At a robot's shoulder, loose PTFE-insulated wires pass through a hollow aluminium pin and rub on its ends while the joint swings through 245°. Design something that spares their insulation. The pin's outer face is the datum. Its bore is 36 mm and runs 28 mm deep; the outer mouth is a cone 41 mm wide at the face, the inner one a cone of 39 mm. Screw heads on the outer face leave a circle of 69 mm free. The wires need a 30 mm passage. It works in a cleanroom, so wear dust counts. We build 25 arms a year with one each.

Wires wear where they bend over an edge, so the two mouths matter most. The outer one, where the wires turn away to the side, gets a 3.5 mm radius; the inner one gets 1 mm and stands 1 mm beyond the pin, so that no wire touches aluminium there.

A wall of 2 mm leaves a 32 mm passage. The body is 36.08 mm, a light press in the 36 mm bore, with a tapered tip to start it. A flange 44 mm wide and 2 mm thick bridges the 41 mm cone, rests on the pin's face and stops the liner at the right depth. It stays well inside the screw heads.

Acetal slides easily on PTFE and sheds little. Turning gives both radii and the press diameter from bar, with no mould for 25 pieces.

The part in CadQuery (millimetres):

```python
"""J2 liner. The pin's outer face, the brief's datum, lies at z = -3, and z runs into the pin."""

import cadquery as cq

ROOT_HALF = 38
FORK_HALF, FORK_WAY = 56, 36
BEARING_WIDTH = 7
TRUNNION_FLANGE = 3
FORK_LINER, LINER_PRESS = 2, 0.08  # wall of the liner, and its interference in the pin's bore, on the diameter
MOUTH_RADIUS, EDGE_RADIUS = 3.5, 1

end, tight, bore = FORK_HALF - ROOT_HALF + BEARING_WIDTH + 1, FORK_WAY + LINER_PRESS, FORK_WAY - 2 * FORK_LINER
top = -TRUNNION_FLANGE - FORK_LINER
flange = FORK_WAY + 8

result = (
    cq.Workplane("XZ")
    .moveTo(bore / 2 + MOUTH_RADIUS, top)
    .lineTo(flange / 2 - EDGE_RADIUS, top)
    .tangentArcPoint((EDGE_RADIUS, EDGE_RADIUS))
    .lineTo(flange / 2, -TRUNNION_FLANGE)
    .lineTo(tight / 2, -TRUNNION_FLANGE)
    .lineTo(tight / 2, end - 2)
    .lineTo((tight - 1) / 2, end)
    .lineTo(bore / 2 + EDGE_RADIUS, end)
    .tangentArcPoint((-EDGE_RADIUS, -EDGE_RADIUS))
    .lineTo(bore / 2, top + MOUTH_RADIUS)
    .tangentArcPoint((MOUTH_RADIUS, -MOUTH_RADIUS))
    .close()
    .revolve(360, (0, 0, 0), (0, 1, 0))
)
```
